One of four plates that form the box frame of a measuring head on a robot arm. Heights run down from the frame's top. A top plate, 20 mm thick, lies at 0 to 20 mm, and a bottom plate, 15 mm thick, at 308.5 to 323.5 mm; both are 162 mm wide and end against this plate's inner face. Steel side walls of 6.35 mm close the frame along both long edges and must be located as well as held. A thin cover lies flat on the outer face, 16 mm out. Inside hangs a 120 x 70 mm circuit board on 10 mm standoffs, its middle 92 mm down. The head is pressed onto parts with 3.5 kN, of which this plate takes half at most. It has to come off for service; 20 a year.

Half of 3.5 kN on 162 x 16 mm of aluminium is under 1 MPa, so screws and edges decide the details. The plate is flat bar, milled and left bare, 323.5 mm high, so it covers the ends of both cross plates.

Two M8 screws go into each of those ends. Their counterbores are 9 mm deep for an 8 mm head, so the cover lies flat. Four M4 threads hold the cover itself. Each long edge has four M6 threads for the steel wall, with 5 mm of metal on either side, and one reamed 6 mm dowel hole, so the wall carries shear without slipping in its screw holes.

The standoffs' four M3 screws come from outside, in holes sunk to leave 6 mm under their heads. Board and plate therefore come off together.

The part in CadQuery (millimetres):

```python
"""Head front plate. z points up, and the frame's top lies at z = -38; the outer face, at y = -132, looks to -y."""

import math
import cadquery as cq

ADAPTER_H, HEAD_TOP_T, HEAD_BOTTOM_T, HEAD_BOTTOM = 38, 20, 15, -361.5
HEAD_PLATE_W, HEAD_INSIDE, HEAD_SIDE_T = 162, 116, 16
HEAD_WALL_T = 6.35
HEAD_DOWEL = (6, 16)
HEAD_BOARD, BOARD_EDGE = (120, 70), 5
PITCH = {6: 1}
CLEARANCE = {3: 3.4, 8: 9}
CAP_HEAD = {3: (5.5, 2.5), 8: (13, 6)}  # ISO 4762: across, key
SIDES = (-1, 1)

HEAD_TOP = -ADAPTER_H - HEAD_TOP_T  # underside of the top plate
HEAD_OUTSIDE = HEAD_INSIDE + HEAD_SIDE_T
TOP_SCREW_Z = HEAD_TOP + HEAD_TOP_T / 2
BOTTOM_SCREW_Z = HEAD_BOTTOM + HEAD_BOTTOM_T / 2 + 1.5
SHELL_SCREW_ZS = (-52, -345)
WALL_ZS, WALL_DOWEL_Z = (-95, -185, -245, -315), -295
HEAD_BOARD_Z = -130


def counterbore(size):
    return math.ceil(CAP_HEAD[size][0] + 1.5)


def edge_hole(d, depth, thread=0):
    """Threads are drawn at their major diameter; blind holes end in the drill's point."""
    r = d / 2
    core = r - PITCH[d] / 2 if thread else r
    step = [(-thread, r), (-thread, core)] if thread else []
    profile = [(0, 0), (0, r), *step, (-depth, core), (-depth - 0.6 * core, 0)]
    return (
        cq.Workplane("XY", origin=(HEAD_PLATE_W / 2, -HEAD_INSIDE - HEAD_SIDE_T / 2, 0))
        .polyline(profile)
        .close()
        .revolve(360, (0, 0, 0), (1, 0, 0))
    )


plate = cq.Workplane("XY", origin=(0, -HEAD_INSIDE - HEAD_SIDE_T / 2, HEAD_BOTTOM)).box(
    HEAD_PLATE_W, HEAD_SIDE_T, -ADAPTER_H - HEAD_BOTTOM, centered=(True, True, False)
)

# screws into the top and bottom plates, the board's standoffs, and threads for the shell
plate = (
    plate.copyWorkplane(cq.Workplane("XZ", origin=(0, -HEAD_OUTSIDE, 0)))
    .pushPoints([(x, z) for x in (-32, 32) for z in (TOP_SCREW_Z, BOTTOM_SCREW_Z)])
    .cboreHole(CLEARANCE[8], counterbore(8), 9)
    .copyWorkplane(cq.Workplane("XZ", origin=(0, -HEAD_OUTSIDE, 0)))
    .pushPoints([
        (sx * (HEAD_BOARD[0] / 2 - BOARD_EDGE), HEAD_BOARD_Z + sz * (HEAD_BOARD[1] / 2 - BOARD_EDGE))
        for sx in SIDES for sz in SIDES
    ])
    .cboreHole(CLEARANCE[3], counterbore(3), HEAD_SIDE_T - 6)
    .copyWorkplane(cq.Workplane("XZ", origin=(0, -HEAD_OUTSIDE, 0)))
    .pushPoints([(x, z) for x in (-12, 12) for z in SHELL_SCREW_ZS])
    .hole(4)
)

# in both long edges, for the walls
deep = 20 - HEAD_WALL_T
tapped = edge_hole(6, math.ceil(deep + 4 * PITCH[6]), math.ceil(deep + 1.5 * PITCH[6]))
dowel = edge_hole(HEAD_DOWEL[0], HEAD_DOWEL[1] - HEAD_WALL_T + 2)
holes = [tapped.translate((0, 0, z)) for z in WALL_ZS] + [dowel.translate((0, 0, WALL_DOWEL_Z))]
for hole in holes:
    plate = plate.cut(hole).cut(hole.mirror("YZ"))

result = plate
```
